This is the lid on a toy robot's head. It covers the tube that a child fills with foam discs, and looks like a helmet. All sizes count from the ear axis, which runs across the head.

- It swings back 90° about that axis and stays attached.
- Two plastic ear caps, cemented in from outside, are its pivots. Each has a shank 10.5 mm across and a key 3.2 mm wide that reaches 8 mm from the axis, 45° up and ahead when shut. The caps seat 47.2 mm from the middle.
- The head below is 42.3 mm to each side, 42.4 mm ahead and 35.3 mm up. Its back lies 30 mm behind the axis at 22 mm below it, and 28 mm behind at 30 mm below.
- Trim on the crown has two 2.4 mm pegs on the centreline, 16 mm ahead and 12 mm behind.
- Loads: 50 N down on the crown, a 20 N tug by the child, who needs a fingerhold.
- 100,000 a year.

The lid has to clear a round head both shut and swung back, and carry a leaning child on two pivots. I mould it in ABS, which takes cement at the ear caps, as a dome with a 1.8 mm wall.

At each ear the wall grows into a ring 29.5 mm across and about 4 mm thick. Half of 50 N on a 10.6 mm hole of that depth is only 0.6 MPa. The hole has a notch for the key, so the cap must turn with the lid.

The dome ends 21.6 mm behind the axis. Swung back, that edge comes to about 31 mm behind, just clear of the head; an edge at 30 mm would end up inside it. A small tab on the brow is the fingerhold. Two 2.6 mm holes take the trim's pegs.

A raised brow band runs round the ears. It and the ear holes face sideways, so the mould needs two slides.

The part in CadQuery (millimetres):

```python
"""Helmet. The lid over the tube of discs: a dome with a brow band that runs round the ears.
The ear axis lies at x = 0, z = 211, and the face looks toward -x."""

from math import acos, copysign, cos, dist, pi, sin, tan
import cadquery as cq

WALL = 1.8
LEAST_DRAFT = 0.01  # 0.6 degrees, on polished steel
SECTIONS, RING_POINTS = 26, 32  # of a sculpted body
GLUE_PLAY = 0.1
PEG_D = 2.4
EAR = (0, 211)
EAR_Y = 47.2
EAR_RING_D = 29.5
EAR_KEY_W = 3.2
EAR_KEY_R = 8
HELMET_SWING = 90
EAR_SHANK_D = 10.5
EAR_KEY_ANGLE = 90 + HELMET_SWING / 2  # the key swings above the pin, so that a push on the crown finds a whole bearing
HELMET_ROWS = ((186, -46, 42, 45.6, 2.9), (200, -45.4, 40.5, 45.2, 2.8), (211, -44.6, 39.6, 45, 2.65), (222, -42.2, 38.2, 43.8, 2.45), (231, -36.6, 35.2, 39.8, 2.3),
               (239, -28.2, 29, 33, 2.2), (245, -18.2, 20.2, 23.2, 2.15), (247.8, -9, 10.6, 12, 2.05), (248.6, -2.4, 3.6, 3.4, 2))
HELMET_EDGE = [(-70, 224), (-28, 224, 7), (-17.5, 192, 16), (15, 192, 16), (17, 212, 14), (16.6, 226, 20), (21.6, 240), (21.6, 270), (-70, 270)]
HELMET_BAND = [(-60, 220), (-35, 220), (-25, 185), (20, 185), (20, 206), (11, 206), (8, 196.6, 5), (-13.4, 196.6, 9), (-24.4, 228.4, 9), (-60, 228.4)]
HELMET_BEAD = [(-60, 226.6), (-26, 226.6, 8), (-15.2, 193.8, 13), (13, 193.8, 13), (14.4, 208), (8, 208), (8, 197.8), (-12.3, 197.8, 8), (-23.2, 229.7, 10), (-60, 229.7)]
BROW_TAB = [(4.2, 221), (6, 224.6), (-6, 224.6), (-4.2, 221)]
CROWN_PEGS = [(-16, 0), (12, 0)]
SIDE = cq.Plane.named("XZ")  # side view: x, height; depth toward the robot's left


def outline(sketch, points, grow=0.0):
    """Draw a closed wire through corners (u, v) or (u, v, radius), moved outward by grow. The first corner is sharp."""
    spots = [cq.Vector(p[0], p[1]) for p in points]
    hand = copysign(1, sum(a.cross(b).z for a, b in zip(spots, spots[1:] + spots[:1])))
    for k, spot in enumerate(spots):
        a, b = (spot - spots[k - 1]).normalized(), (spots[(k + 1) % len(spots)] - spot).normalized()
        spot = spot + cq.Vector(a.y + b.y, -a.x - b.x) * (hand * grow / (1 + a.dot(b)))
        if k == 0:
            sketch = sketch.moveTo(spot.x, spot.y)
        elif len(points[k]) > 2:
            radius = max(points[k][2] + grow * copysign(1, hand * a.cross(b).z), 0.2)
            half = acos(a.dot(b)) / 2
            start, end = spot - a * (radius * tan(half)), spot + b * (radius * tan(half))
            middle = spot + (b - a).normalized() * (radius * (1 / cos(half) - 1))
            sketch = sketch.lineTo(start.x, start.y).threePointArc((middle.x, middle.y), (end.x, end.y))
        else:
            sketch = sketch.lineTo(spot.x, spot.y)
    return sketch.close()


def prism(points, depth):
    """A side view outline, pushed to a depth on both sides."""
    return outline(cq.Workplane("XZ", origin=(0, depth, 0)), points).extrude(2 * depth)


def skin(rows, grow=0.0):
    """A smooth body through rows (along, low, high, depth, fullness), its surface moved outward by grow.
    The rows follow the height of the side view. Fullness 2 is an ellipse, 4 a rounded box."""
    steps = [dist(a[:3], b[:3]) for a, b in zip(rows, rows[1:])]
    rates = [[(v - u) / h for u, v in zip(a, b)] for a, b, h in zip(rows, rows[1:], steps)]
    slopes = [rates[0], *([2 * p * q / (p + q) if p * q > 0 else 0 for p, q in zip(a, b)] for a, b in zip(rates, rates[1:])), rates[-1]]

    def point(s, angle):
        k = 0
        while k < len(steps) - 1 and s > steps[k]:
            s, k = s - steps[k], k + 1
        t, h = s / steps[k], steps[k]
        along, low, high, depth, n = [(1 + 2 * t) * (1 - t) ** 2 * a + t * (1 - t) ** 2 * h * p + t * t * (3 - 2 * t) * b + t * t * (t - 1) * h * q
                                      for a, b, p, q in zip(rows[k], rows[k + 1], slopes[k], slopes[k + 1])]
        r = (abs(cos(angle)) ** n + abs(sin(angle)) ** n) ** (-1 / n)
        return cq.Vector((low + high + (high - low) * r * sin(angle)) / 2, along, -depth * r * cos(angle))

    def chord(a, b):
        return point(*b) - point(*a)

    sections = []
    for i in range(SECTIONS):
        s, ring = sum(steps) * i / (SECTIONS - 1), []
        for j in range(RING_POINTS):
            angle = 2 * pi * j / RING_POINTS
            normal = chord((s - 1, angle), (s + 1, angle)).cross(chord((s, angle - 0.02), (s, angle + 0.02))).normalized()
            ring.append(point(s, angle) + normal * grow)
        if i in (0, SECTIONS - 1):
            ring = [cq.Vector(p.x, ring[RING_POINTS // 4].y, p.z) for p in ring]
        ring = [SIDE.toWorldCoords(p) for p in ring]
        sections.append(cq.Wire.assembleEdges([cq.Edge.makeSpline(ring, periodic=True, parameters=list(range(RING_POINTS + 1)))]))
    return cq.Workplane(obj=cq.Solid.makeLoft(sections))


def helmet_skin(grow=0.0):
    return skin(HELMET_ROWS, grow)


def helmet_outline():
    """The side view of the helmet, and the tab on its brow that lifts it."""
    tab = cq.Workplane("YZ", origin=(-70, 0, 0)).polyline(BROW_TAB).close().extrude(40)
    return prism(HELMET_EDGE, 70).union(tab)


def ear_key(grow=0.0):
    """The fin on an ear cap's pin, which stops the helmet at both ends of its swing."""
    length = EAR_KEY_R + grow
    return (
        cq.Workplane("XZ", origin=(EAR[0], -40.5, EAR[1]))
        .transformed(rotate=(0, 0, EAR_KEY_ANGLE))
        .center(length / 2, 0)
        .rect(length, EAR_KEY_W + 2 * grow)
        .extrude(8.5)
    )


band = helmet_skin(1).intersect(prism(HELMET_BAND, 60))

bead_side = outline(cq.Workplane("XZ"), HELMET_BEAD).workplane(offset=50)
bead_side = outline(bead_side, HELMET_BEAD, -LEAST_DRAFT * 50).loft(ruled=True)
bead = helmet_skin(1.6).intersect(bead_side.mirror("XZ", union=True))

ear_rings = (
    cq.Workplane("XY", origin=(EAR[0], 0, EAR[1]))
    .polyline([(0, -41), (EAR_RING_D / 2 + 0.6, -41), (EAR_RING_D / 2, 0.6 - EAR_Y), (EAR_RING_D / 2 - 0.6, -EAR_Y), (0, -EAR_Y)])
    .close()
    .revolve(360, (0, 0, 0), (0, 1, 0))
    .rotate((EAR[0], 0, EAR[1]), (EAR[0], 1, EAR[1]), -37)
    .mirror("XZ", union=True)
)

peg_holes = cq.Workplane("XY", origin=(0, 0, 238)).pushPoints(CROWN_PEGS).circle((PEG_D + 0.2) / 2).extrude(17)

ear_holes = (
    cq.Workplane("XZ", origin=(EAR[0], -40, EAR[1]))
    .circle((EAR_SHANK_D + GLUE_PLAY) / 2)
    .extrude(10)
    .union(ear_key(0.1))
    .mirror("XZ", union=True)
)

helmet = (
    helmet_skin()
    .union(band)
    .union(bead)
    .union(ear_rings)
    .intersect(helmet_outline())
    .cut(helmet_skin(-WALL))
    .cut(peg_holes)
    .cut(ear_holes)
)

result = helmet
```
